Copper contact clips lose grip as they age in the heat. This part backs up the two leaves of such a clip, so that they keep pressing on the blade between them. Datum: underside of the clip, on its centre line.
- Clip: 22 mm wide with 2.4 mm outer corner radii, upright sides to 14 mm height. The leaves then lean in; from 25.5 to 34.5 mm their outer faces are 5.6 mm apart with the blade in, and above that they flare.
- Force: 25 N on each leaf, about 31 mm up.
- Below the clip runs a groove in the moulded floor, 2.6 mm wide and deep, 29 mm long.
- At some clips, insulating cheeks stand 29 mm apart.
- Fitted by hand from the clip's end, before the clip is screwed down.
- Each switch has twelve clip positions: 24,000 a year.

One bent wire can press both leaves at once, and its two forces balance within it. I use 2.2 mm spring steel wire, bent to an open U whose back lies in the groove. The screwed-down clip then traps it.

The feet of the legs are 25.6 mm apart between centres. With the blade in, the legs lean in a little above them, which leaves about 0.5 mm beside the clip and 0.7 mm to each cheek. At 14 mm height they lean in by 30°, less than the leaves do, so they touch only at the knees, 31 mm up. Beyond each knee a 7 mm tail turns outward, which puts a smooth bend on the copper and not a cut end.

At 25 N the back of the U sees 25 x 32.5 / 1.045 = 780 MPa, which spring wire stands. Each knee gives 25 x 32.5² x (32.5/3 + 12.8) / (206,000 x 1.15) = 2.6 mm. A bending error of 0.2 mm therefore changes the force by only 2 N.

The program draws the free spring, which is the shape to bend. With square bottom corners its knees would be 5.2 mm apart, against 5.6 mm over the leaves, so each would give only 0.2 mm and press with 2 N instead of 25 N. Both bottom corners are therefore bent 4.25° past square, so that the free knees stand 5.6 - 2 x 2.6 = 0.4 mm apart. Whoever fits the spring spreads them by hand at the clip's end, 2.6 mm each against 25 N, and slides them over the leaves.

CAD program (FreeCAD, mm):

```python
"""Clip spring, drawn free, as it is bent; a clip with the blade in holds its knees 5.6 apart. It slides over a clip from the end; its back lies under the clip, in a groove of the base.
z = 0 is the centre of the wire in the back, 1.3 below the clip's underside."""

import FreeCAD as App
import Part
from FreeCAD import Vector
from math import cos, radians, sin, tan


def polar(r, angle, about=(0, 0)):
    return about[0] + r * cos(radians(angle)), about[1] + r * sin(radians(angle))


RING_WIRE, RING_W, RING_R, RING_H, RING_TIP, RING_LEAN, RING_TAIL = 2.2, 25.6, 4.5, 32.5, 3, 30, 7  # the backing springs; height and tip place the knee over a square corner
RING_SHUT = 4.25  # degrees that each bottom corner is bent past square: the free knees stand 0.4 apart


def clip_spring_side():
    """The corners of one leg: foot, shoulder, the knee that presses, and its end."""
    foot, up, run = (RING_W / 2, 0), 90 + RING_SHUT, RING_W / 2 - RING_TIP
    shoulder = polar(RING_H - run / tan(radians(RING_LEAN)), up, foot)
    knee = polar(run / sin(radians(RING_LEAN)), up + RING_LEAN, shoulder)
    return [foot, shoulder, knee, polar(RING_TAIL, up - RING_LEAN, knee)]


def rounded_path(points, radius):
    """An open wire through the points, with its corners rounded."""
    edges, start = [], points[0]
    for before, corner, after in zip(points, points[1:], points[2:]):
        u = (before - corner).normalize()
        v = (after - corner).normalize()
        half = u.getAngle(v) / 2
        a = corner + u * (radius / tan(half))
        b = corner + v * (radius / tan(half))
        middle = corner + (u + v).normalize() * (radius / sin(half) - radius)
        edges.append(Part.LineSegment(start, a).toShape())
        edges.append(Part.Arc(a, middle, b).toShape())
        start = b
    edges.append(Part.LineSegment(start, points[-1]).toShape())
    return Part.Wire(edges)


side = clip_spring_side()
points = [Vector(x, 0, z) for x, z in side[::-1] + [(-x, z) for x, z in side]]
path = rounded_path(points, RING_R)
profile = Part.Wire([Part.Circle(points[0], points[1] - points[0], RING_WIRE / 2).toShape()])

result = path.makePipeShell([profile], True, False)
Part.show(result)
```
